A toy robot's blue chest carries a black oval panel, which must sit crisply in its opening and not come out under a child's fingers. The opening is an upright slot with round ends, 12.8 × 5.2 mm at the outside and 0.7 degrees per side wider inward, centred 36.9 above the floor in a curved shell 1.2 thick, whose skin lies 16.2, 14.1 and 12.2 ahead of the torso's seam at heights of 30.5, 38 and 41.3, with a rim round the slot that stands 0.5 proud. The panel goes in from behind before the torso is closed; inside, the shell's roof is at height 44.1 and a turning neck flange reaches 7.4 ahead of the seam, and 200,000 panels are needed a year.

Fingers pull outward or push inward. A flange behind the shell takes the pull, and cement on that flange takes the push.

It is one ABS moulding in black, so the colour edge is the edge of the piece. The panel follows the slot's taper with 0.05 clearance all round and ends 0.2 above the rim, with its front edge rounded at 0.7 so that no sharp corner shows.

The flange reaches 1 mm past the slot and is about 1 mm thick, following the shell's inner curve at 0.03 for the cement. Carried right round, it would reach a height of 44.4 and run into the roof at 44.1, so it stops at 41.8. The back is curved like the shell, which keeps it clear of the neck's flange.

The part in CadQuery (millimetres):

```python
"""Chest insert."""

import math
import cadquery as cq

WALL = 1.2
DRAFT = 0.7
TORSO = [(4, 14, 14.4, 4), (12, 14, 13.6, 4), (18, 14, 13, 3.8), (20.5, 14, 13, 3.4), (22.3, 14, 13.9, 3),
         (24.3, 14.2, 15.1, 2.7), (27, 15, 16, 2.7), (30.5, 15.5, 16.2, 2.7), (34, 15.3, 15.6, 2.7),
         (38, 14.4, 14.1, 2.6), (41.3, 13, 12.2, 2.5), (43, 11.5, 10.9, 2.3), (44.2, 10.3, 10.2, 2.1), (46, 9.6, 9.7, 2)]
CHEST_Z = 36.9
CHEST = (5.2, 12.8)
CHEST_UP = 0.5


def slope(angle):
    return math.tan(math.radians(angle))


def running(steps):
    """Distance from the start to each point, given the steps between them."""
    run = [0]
    for step in steps:
        run.append(run[-1] + step)
    return run


def smooth(rows, count):
    """Rows at even steps on curves through the given ones, without overshoot."""
    steps = [math.dist(a[:3], b[:3]) for a, b in zip(rows, rows[1:])]
    rates = [[(v - u) / h for u, v in zip(a, b)] for a, b, h in zip(rows, rows[1:], steps)]
    slopes = [rates[0], *([2 * p * q / (p + q) if p * q > 0 else 0 for p, q in zip(a, b)] for a, b in zip(rates, rates[1:])), rates[-1]]
    run, out = running(steps), []
    for i in range(count):
        s = run[-1] * i / (count - 1)
        k = min(sum(u <= s for u in run), len(steps)) - 1
        t, h = (s - run[k]) / steps[k], steps[k]
        out.append([(1 + 2 * t) * (1 - t) ** 2 * a + t * (1 - t) ** 2 * h * p + t * t * (3 - 2 * t) * b + t * t * (t - 1) * h * q
                    for a, b, p, q in zip(rows[k], rows[k + 1], slopes[k], slopes[k + 1])])
    return out


def bow(z, half, depth, full, lean=1.5, past=1.0, count=8):
    """A level section that bulges by depth toward -y and starts past behind the middle plane. Its flanks lean in for draft."""
    fine = [(half + past * slope(lean), -past)]
    for k in range(201):
        c, s = (abs(f(k * math.pi / 400)) ** (2 / full) for f in (math.cos, math.sin))
        deep = depth * s
        fine.append(((half - deep * slope(lean)) * c * (k < 200), deep))
    run = running(map(math.dist, fine, fine[1:]))
    quarter = []
    for k in range(count):
        s = run[-1] * k / count
        i = sum(u <= s for u in run) - 1
        quarter.append([u + (v - u) * (s - run[i]) / (run[i + 1] - run[i]) for u, v in zip(fine[i], fine[i + 1])])
    points = [cq.Vector(a, -b, z) for a, b in [*quarter, fine[-1], *((-a, b) for a, b in quarter[::-1])]]
    ways = [cq.Vector(-slope(lean), -end, 0).normalized() * (run[-1] / count) for end in (1, -1)]
    curve = cq.Edge.makeSpline(points, tangents=ways, parameters=list(range(len(points))), scale=False)
    return cq.Wire.assembleEdges([curve, cq.Edge.makeLine(points[-1], points[0])])


def thinned(rows, wall):
    """Rows (z, size, size, ...) with a wall taken off their two sizes."""
    near = zip(rows[:1] + rows[:-1], rows[1:] + rows[-1:])
    return [(r[0], *(r[i] - wall * math.hypot(1, (b[i] - a[i]) / (b[0] - a[0])) for i in (1, 2)), *r[3:]) for r, (a, b) in zip(rows, near)]


def trunk(gap=0.0):
    """Front half of the torso, gap outside its skin."""
    sections = [bow(*r, past=1 - gap / 3) for r in smooth(thinned(TORSO, -gap), 22)]
    return cq.Workplane(obj=cq.Solid.makeLoft(sections))


def chest_prism(gap):
    return (
        cq.Workplane("XZ", origin=(0, -6, CHEST_Z))
        .slot2D(CHEST[1] + 2 * gap + 0.2, CHEST[0] + 2 * gap + 0.2, 90)
        .extrude(13, taper=DRAFT)
    )


above = cq.Workplane("XY", origin=(0, 0, CHEST_Z + CHEST[1] / 2 - 1.5)).rect(60, 60).extrude(20)
flange = trunk(-WALL - 0.03).intersect(chest_prism(1)).cut(above)

result = (
    trunk(CHEST_UP + 0.2)
    .intersect(chest_prism(-0.05))
    .faces("<Y").edges().fillet(0.7)
    .union(flange)
    .cut(trunk(-WALL - 1))
)
```
